The tail rotor of an unmanned helicopter is protected by a bent tube, 12 mm across. Its rear leg needs a foot under the tail boom; that foot is your part. We build 30 aircraft a year, with one each.

Datum: the flat underside of a collar on the boom, 21.5 mm below the boom's axis. The leg comes straight up and ends 5.5 mm below this flat. Above it are a 6.6 mm hole through collar and boom wall, then an M6 thread in an aluminium insert. The thread starts 3.2 mm above the flat and ends at 9.5.

When the tail is set down, the leg pushes up with about 110 N. Knocks can also come from the side. The joint sits outdoors in rain and vibration. It must be tightened with an ordinary spanner before the tube goes in.

Holding a tube below and a thread above on one axis suits a single turned piece. I choose 7075 because the M6 stud is part of it, and softer aluminium would make a weak stud.

The body is 22 mm across. Its broad shoulder bears on the collar, so the 110 N push goes straight into the boom, and against side knocks the stud only has to hold that shoulder down. The stud is 9.5 mm long and uses all the thread on offer.

The tube's bore is 12.1 mm and 20 mm deep, which leaves 0.05 mm all round for adhesive and enough length to hold the leg straight. Its floor is 5.5 mm thick, a solid root for the stud. Two flats, 19 mm apart and 10 mm high, take the spanner at the lower end. Paint keeps the weather off the outside. Stud, shoulder and bore are masked, for paint would jam the thread and fill the 0.05 mm left for adhesive. Thread locker on the stud keeps it tight in vibration, and the rain out of its thread.

The model, in CadQuery:

```python
"""Guard socket. Its stud goes through the boom's wall into the aluminium insert; a spanner takes it by two flats"""

import cadquery as cq

BOOM_D = 40
BOOM_Z = 450
GUARD_D = 12
GUARD_TOP = 423
SOCKET_Z = 403
SOCKET_D, SOCKET_FLATS, COLLAR_WALL = 22, (19, 10), 1.5

SOCKET_TOP, STUD = BOOM_Z - BOOM_D / 2 - COLLAR_WALL, 9.5

foot, floor, bore = SOCKET_Z - SOCKET_TOP, GUARD_TOP - SOCKET_TOP, GUARD_D / 2 + 0.05

socket = (
    cq.Workplane("XZ")
    .polyline([
        (bore, foot + 0.5), (bore + 0.5, foot),
        (SOCKET_D / 2 - 1, foot), (SOCKET_D / 2, foot + 1),
        (SOCKET_D / 2, -0.5), (SOCKET_D / 2 - 0.5, 0),
        (3, 0),
        (3, STUD - 0.6), (3 - 0.6, STUD),
        (0, STUD), (0, floor), (bore, floor),
    ])
    .close()
    .revolve(360, (0, 0), (0, 1))
)

flat = SOCKET_FLATS[0] / 2
flats = (
    cq.Workplane("XY", origin=(0, 0, foot))
    .pushPoints([(0, side * (flat + SOCKET_D) / 2) for side in (1, -1)])
    .rect(2 * SOCKET_D, SOCKET_D - flat)
    .extrude(SOCKET_FLATS[1])
)

result = socket.cut(flats)
```
